A plastic chemical valve seals its rising stem with a packing, and this nut presses that packing down. Heights are from the valve's flow axis. The bonnet carries an M22 x 1.5 outside thread up to its top at 44.5. Beside the packing its wall is only about 1.2 mm thick under the thread root, so the nut must back it there, from 38 up. The upper packing ring, 17.3 mm across, stands out of the bonnet to 47.0, and must be driven 0.9 mm further as it wears. The stem is 12.7 mm round up to 51.5 at its lowest, and square above. A panel nut below reaches 28.8 at most. Three posts come within 25.5 mm of the axis, and a slim spanner must pass between them and the nut. Fluid at 8.6 bar pushes up on 121 mm² of packing. Expect acid fumes and an occasional weep. We need 2,000 a year.

The nut has to push 0.9 mm further without bottoming, and support a thin bonnet. I mould it in blue PFA, which withstands a weep of any of the fluids; an unscrewing core forms the thread.

- **Length:** it spans 30.2 to 50.0. That leaves 1.4 mm to the highest panel nut and 1.5 mm under the square of the stem.
- **Thread:** 15.2 mm long, so it surrounds the whole packing zone and backs the bonnet's wall.
- **Inside:** a 17.5 mm recess centres the packing ring. The thread ends 0.9 mm above the bonnet, which leaves just the take-up asked for.
- **Floor:** 3 mm thick over the ring. The fluid's push is only 0.86 x 121 ≈ 104 N, plus the packing's own preload.
- **Outside:** 27 mm across flats leaves at least 2.3 mm of wall over the thread. The corners lie 15.3 mm from the axis, which leaves about 10 mm to the posts for the spanner. The flats have 0.6° of draft, and a round 24 mm crown closes the top.

The model, in OpenSCAD:

```openscad
// Packing nut. z = 0 is its lower, open end, 30.2 mm above the valve's flow axis.

$fn = 96;
eps = 0.01;

BONNET_D = 22;
SOCKET_D = 12.9;
GLAND_D = 17.3;
GLAND_Z = 47;
PACKING_NUT_Z = 30.2;
PACKING_NUT_H = 19.8;
PACKING_NUT_AF = 27;
CROWN_D = 24;
CROWN_H = 4;
CROWN_DRAFT = 2;
CROWN_FILLET = 0.8;
NUT_DRAFT = 0.6;
PACKING_THREAD_L = 15.2;

function slope(length, angle) = length * tan(angle);

// A hexagon with rounded corners, drafted towards the top.
module hexagon(across, corners, height) {
    r = (across / cos(30) - corners) / 2 / (1 / cos(30) - 1);
    hull()
        for (a = [0:60:300])
            rotate([0, 0, a])
                translate([corners / 2 - r, 0, 0])
                    cylinder(r1 = r, r2 = r - slope(height, NUT_DRAFT), h = height);
}

// The inside of a cap nut: thread, plain room, shoulder and the hole for the stem.
module cap_bore(thread_d, thread_l, depth, height) {
    r = thread_d / 2;
    hole = SOCKET_D / 2;
    rotate_extrude()
        polygon([
            [0, -eps], [r, -eps], [r, thread_l], [r - 0.8, thread_l],
            [r - 0.9, depth], [hole + 0.05, depth],
            [hole, height], [hole, height + eps], [0, height + eps]
        ]);
}

// The round crown, drafted, with its top edge rounded.
module crown(height) {
    r = CROWN_D / 2;
    f = CROWN_FILLET;
    x = r - slope(height - f, CROWN_DRAFT) - f / cos(CROWN_DRAFT);
    steps = 16;
    rotate_extrude()
        polygon(concat(
            [[0, -eps], [r, -eps], [r, 0]],
            [for (i = [0:steps])
                let (a = CROWN_DRAFT + (90 - CROWN_DRAFT) * i / steps)
                [x + f * cos(a), height - f + f * sin(a)]],
            [[0, height]]
        ));
}

// A moulded nut whose corners are bevelled at the far end, with a round crown.
// The children are its bore.
module hex_nut(across, corners, height, bevel, crown_h, inset = 0.6) {
    top = height - crown_h;
    rim = across / 2 - inset;
    difference() {
        union() {
            intersection() {
                hexagon(across, corners, top);
                rotate_extrude()
                    polygon([
                        [0, -eps], [rim + 4, -eps], [rim + 4, top - slope(4, bevel)],
                        [rim - 1, top + slope(1, bevel)], [0, top + slope(1, bevel)]
                    ]);
            }
            translate([0, 0, top])
                crown(crown_h);
        }
        children();
    }
}

hex_nut(PACKING_NUT_AF, PACKING_NUT_AF + 3.6, PACKING_NUT_H, 30, CROWN_H) {
    union() {
        cap_bore(BONNET_D, PACKING_THREAD_L, PACKING_NUT_H - CROWN_H, PACKING_NUT_H);
        translate([0, 0, -eps])
            cylinder(d = GLAND_D + 0.2, h = GLAND_Z - PACKING_NUT_Z + eps);
    }
}
```
